Design the trough that holds a patient's forearm on a wrist exerciser, lined with 4 mm foam. The datum is the floor's underside above the support post, x toward the hand; the wrist axis is at x = 182, and the moving hand needs the space ahead of it.

The floor rests on a 20 mm square bar from x = -10 to 30, between two 3 mm cheeks that hang from it, inner faces at y = -10.5 and 10. For swings beyond 30° the trough slides back 40 mm on the bar; all places here are for it set forward. Two M8 nuts with 10.9 mm spigots seat at x = 151, y = ±51, z = 46, for screws that press pads on the wrist. The pads' 58 mm discs back off to y = ±48 at the hub; their backs slope to a rim at y = ±44. A 31 mm strap crosses at x = 0, anchored outside at y = ±55, z = 38 by 3 mm wire rings 40 mm long.

A pad screw pushes sideways with up to 280 N. A knob turns 4 mm below the floor at x = 157 to 207. It's wiped daily; 250 a year.

The trough needs high walls at only two places: the wrist screws and the strap. One 2.5 mm S235 blank, laser cut and bent six times, gives both, with a low flank between them that leaves the arm easy to lay in. It is powder coated after welding.

All flanks leave the 64 mm floor at 45° along one crease a side. The front tabs then turn upright, with outer faces at y = ±51 for the nuts; their inner faces at 48.5 just let the discs back off, and the sloped rims pass the flanks by 1 mm. At 280 N the floor crease bends with 280 x 46 = 12,900 N mm. Over the tab's 59 mm alone that is 210 MPa, below the steel's 235.

The rear tabs lean out at 66° to follow the forearm. Their 32 x 9 mm slots pass the strap but not the 40 mm rings lying along them. The front edge stops at x = 180, just behind the wrist axis. The underside is flat, so it clears the knob.

The model, in CadQuery:

```python
"""Cradle. Origin on the post, under the floor."""

from math import cos, radians, sin
import cadquery as cq

CRADLE_T = 2.5
CRADLE_BEND_R = 3
CRADLE_REAR, CRADLE_FRONT, CRADLE_HALF, CRADLE_RIM = -33, 180, 32, 10.5
REAR_TAB_L, REAR_TAB_FOOT, REAR_TAB_TOP, REAR_TAB_ANGLE = 66, 12, 49, 66
FRONT_TAB_L, FRONT_TAB_FOOT, FRONT_TAB_TOP, TAB_R = 59, 19, 55, 7
STRAP_SLOT_L = 32
STRAP_SLOT_W = 9
STRAP_SLOT_UP = 28
PAD_X = 151
PAD_Z = 46


def polar(radius, angle, centre=(0, 0)):
    return (centre[0] + radius * cos(radians(angle)), centre[1] + radius * sin(radians(angle)))


def beside(points, distance):
    """The polyline that runs at a distance to the left of this one."""
    ways = [(cq.Vector(*b) - cq.Vector(*a)).normalized() for a, b in zip(points, points[1:])]
    moved = [
        cq.Vector(*p) + cq.Vector(0, 0, 1).cross(a + b) * (distance / (1 + a.dot(b)))
        for p, a, b in zip(points, [ways[0], *ways], [*ways, ways[-1]])
    ]
    return [(p.x, p.y) for p in moved]


def both_sides(half):
    """A section that is symmetric about its middle, from the points of its right half."""
    return [*((-u, v) for u, v in reversed(half)), *half]


def edges_at(piece, points):
    return piece.newObject([piece.edges(cq.selectors.NearestToPointSelector(p)).val() for p in points])


def weld_nut_sizes(d):
    """Across the body, and across the spigot that locates it."""
    return d + 6, d + 3


RIM = (CRADLE_HALF + CRADLE_RIM, CRADLE_RIM)
REAR_CREASE = (CRADLE_HALF + REAR_TAB_FOOT, REAR_TAB_FOOT)
REAR_TAB_H = (REAR_TAB_TOP - REAR_TAB_FOOT) / sin(radians(REAR_TAB_ANGLE))
FRONT_TAB_Y = CRADLE_HALF + FRONT_TAB_FOOT
STRAP_X = CRADLE_REAR + REAR_TAB_L / 2


def on_rear_tab(up, out=0):
    """(y, z) of a point so far up the rear tab from its crease, and so far outside its outer face."""
    return polar(out, REAR_TAB_ANGLE - 90, polar(up, REAR_TAB_ANGLE, REAR_CREASE))


def cradle_strip(x, length, half):
    """A bent strip along X: its outer face runs through the points, the stock lies inside them."""
    outer = both_sides([(CRADLE_HALF, 0), *half])
    inner = beside(outer, CRADLE_T)
    body = cq.Workplane("YZ", origin=(x, 0, 0)).polyline(outer + inner[::-1]).close().extrude(length)
    for points, radius in ((outer, CRADLE_BEND_R + CRADLE_T), (inner, CRADLE_BEND_R)):
        body = edges_at(body, [(x + length / 2, y, z) for y, z in points[1:-1]]).fillet(radius)
    return body


def rear_tab_corners(up, out):
    y, z = on_rear_tab(up, out)
    return [(x, side * y, z) for x in (CRADLE_REAR, CRADLE_REAR + REAR_TAB_L) for side in (-1, 1)]


front = CRADLE_FRONT - FRONT_TAB_L
cradle = (
    cradle_strip(CRADLE_REAR, CRADLE_FRONT - CRADLE_REAR, [RIM])
    .union(cradle_strip(CRADLE_REAR, REAR_TAB_L, [REAR_CREASE, on_rear_tab(REAR_TAB_H)]))
    .union(cradle_strip(front, FRONT_TAB_L, [(FRONT_TAB_Y, FRONT_TAB_FOOT), (FRONT_TAB_Y, FRONT_TAB_TOP)]))
)
front_corners = [(x, side * (FRONT_TAB_Y - CRADLE_T / 2), FRONT_TAB_TOP) for x in (front, CRADLE_FRONT) for side in (-1, 1)]
cradle = edges_at(cradle, rear_tab_corners(REAR_TAB_H, -CRADLE_T / 2) + front_corners).fillet(TAB_R)

strap_slot = (
    cq.Workplane(cq.Plane((STRAP_X, *on_rear_tab(STRAP_SLOT_UP)), (1, 0, 0), (0, *polar(1, REAR_TAB_ANGLE - 90))))
    .placeSketch(cq.Sketch().rect(STRAP_SLOT_L, STRAP_SLOT_W).vertices().fillet(1.5))
    .extrude(2 * CRADLE_T, both=True)
)
cradle = cradle.cut(strap_slot).cut(strap_slot.mirror("XZ"))

pad_hole = (
    cq.Workplane("XZ", origin=(PAD_X, 0, PAD_Z))
    .circle(weld_nut_sizes(8)[1] / 2)
    .extrude(2 * FRONT_TAB_Y, both=True)
)
result = cradle.cut(pad_hole)
```
